Three thin blades swing freely on a robotic mower's disc. Each needs a pivot that the owner can remove to fit a new blade.

Datum: the face that the blade rests on, mm, positive towards the disc.

- Blade: 0.6 thick, hole Ø5.7. It must swing without binding.
- The disc's underside is at 1.0. A threaded M4 insert, Ø5 outside, runs from there to 7.0.
- Below the blade, at most 4 of height is free.
- The blade pulls outwards with 14 N at 2,900 rpm. A stone can add a 170 N sideways blow.
- Must come out with a common hand tool after a season in wet grass.
- 300,000 a year.

If the blade were clamped it could not swing away from a stone, so the screw has a shoulder: 5.4 mm across and 1.0 mm high. It tightens against the insert and leaves the 0.6 mm blade 0.4 mm of height and 0.3 mm on its hole.

The 9 mm head overlaps the hole by at least 1.5 mm all round. It is 2.4 mm high, with a bevelled edge, and takes a 3 mm hex key. A patch of thread locker on the M4 thread keeps the screw from shaking loose, and still lets the key turn it out. The patch is spent once the screw has been out, so each new blade is sold with a new screw.

The weakest section is the 3.1 mm relief above the shoulder. A 170 N blow acts about 0.7 mm from it: 119 N mm / 2.9 mm³ = 41 MPa, plus 22 MPa of shear. Boron steel 23MnB4, hardened to class 8.8, has ample reserve. Zinc plating slows rust.

Cold heading suits 300,000 a year: the blank is extruded and headed with its socket, and the M4 thread is rolled. The relief is thinner than the 3.5 mm blank for the thread, so heading cannot form it; it is turned before the thread is rolled.

The model, in build123d:

```python
"""Blade screw."""

from build123d import *

SHOULDER_D, SHOULDER_H, SCREW_SOCKET = 5.4, 1, (3, 1.8)


def turned(*profile):
    """A solid of revolution about z, from (radius, z) corners."""
    return Solid.revolve(Face(Wire.make_polygon([(r, 0, z) for r, z in profile])), 360, Axis.Z)


def blade_screw_profile():
    """An M4 shoulder screw; z = 0 is the face that the blade lies on."""
    neck, thread, tip = 1.55, SHOULDER_H + 1.1, SHOULDER_H + 6
    return [(0, -2.4), (3.6, -2.4), (4.5, -1.5), (4.5, 0), (SHOULDER_D / 2, 0), (SHOULDER_D / 2, SHOULDER_H), (neck, SHOULDER_H), (neck, thread), (2, thread), (2, tip - 0.4), (1.6, tip), (0, tip)]


profile = blade_screw_profile()
with BuildPart() as screw:
    add(turned(*profile))
    with BuildSketch(Plane.XY.offset(profile[0][1])):
        RegularPolygon(SCREW_SOCKET[0] / 2, 6, major_radius=False)
    extrude(amount=SCREW_SOCKET[1], mode=Mode.SUBTRACT)

result = screw.part
```
